Where the belt leaves a grinder's guard, the opening under the roof's front edge needs a cover. Measure y back from the front edge of the left wall's upright lower part, z up from the bench, x from the left wall's outer face.

The guard's two walls are 262 mm apart over their outer faces. Their front edges lean 30° from upright, running forward and down from y 113, z 625. Each wall takes two M6 screws, at (y 106.2, z 579.7) and (130, 581). The roof's edge is at (108, 626).

The belt, x 31 to 131, passes at about z 540 near y 70 and can rise by 8 mm. Keep 20 mm clear above it; elsewhere the cover should come down to about z 550. Sparks strike it, and it must not droop. Yearly need: 300.

The cover is a shallow channel: a face across the opening and an ear folded back over each wall. It is laser cut from 3 mm S235, bent twice on a press brake and powder coated.

It is 268 mm wide outside and 262 mm inside, so the ears lie flat on the walls. The face is 90 mm long and leans 30° like the walls' edges, which brings its lower edge to about z 547.

There it would be only about 6 mm above the belt, and a raised belt would touch it. A notch 122 mm wide and 26 mm high lifts the edge over the belt to about z 570. That leaves over 20 mm with the belt at its highest, while the rest of the face stays low.

The ears reach 58 mm back and taper towards their tips. Each has two 6.6 mm holes, because on a single screw the cover could turn and drop onto the belt.

The part in CadQuery (millimetres):

```python
"""Visor, drawn with its face level and its ears down.

The face's outside is z = 0, its top edge y = 0, and x = 0 is midway between the ears.
VISOR_X and the notch's 73 count from the left wall's inner face, 12 mm in from its outer face.
"""

import cadquery as cq

PLATE = 12
SHEET = 3
BEND_R = 3
GUARD_W = 247
VISOR_W, VISOR_L, VISOR_EAR = PLATE + GUARD_W + 3 * SHEET, 90, 58
VISOR_X = VISOR_W / 2 - PLATE - SHEET
EAR_HOLES = [(-39, -25), (-26, -45)]  # down the visor, and behind its face
EAR_TIP = [(-12, -VISOR_EAR), (-44, -VISOR_EAR)]
NOTCH_W, NOTCH_H, NOTCH_X = 122, 26, 73 - VISOR_X  # the belt's way under the visor

bend = BEND_R + SHEET
visor = (
    cq.Workplane("XY")
    .box(VISOR_W, VISOR_L, VISOR_EAR)
    .translate((0, -VISOR_L / 2, -VISOR_EAR / 2))
    .edges("|Y and >Z")
    .fillet(bend)
    .faces("|Y or <Z")
    .shell(-SHEET)
)

ears = (
    cq.Workplane("YZ")
    .polyline([(0, 0), (-VISOR_L, 0), (-VISOR_L, -2 * bend), *EAR_TIP[::-1], (0, -2 * bend)])
    .close()
    .extrude(VISOR_W, both=True)
    .edges("|X and <Z")
    .fillet(6)
)
ear_holes = (
    cq.Workplane("YZ")
    .pushPoints(EAR_HOLES)
    .circle(6.6 / 2)
    .extrude(VISOR_W, both=True)
)
notch = (
    cq.Workplane("XY")
    .box(NOTCH_W, 2 * NOTCH_H, SHEET, centered=(True, True, False))
    .edges("|Z")
    .fillet(6)
    .translate((NOTCH_X, -VISOR_L, -SHEET))
)

result = visor.intersect(ears).cut(ear_holes).cut(notch)
```
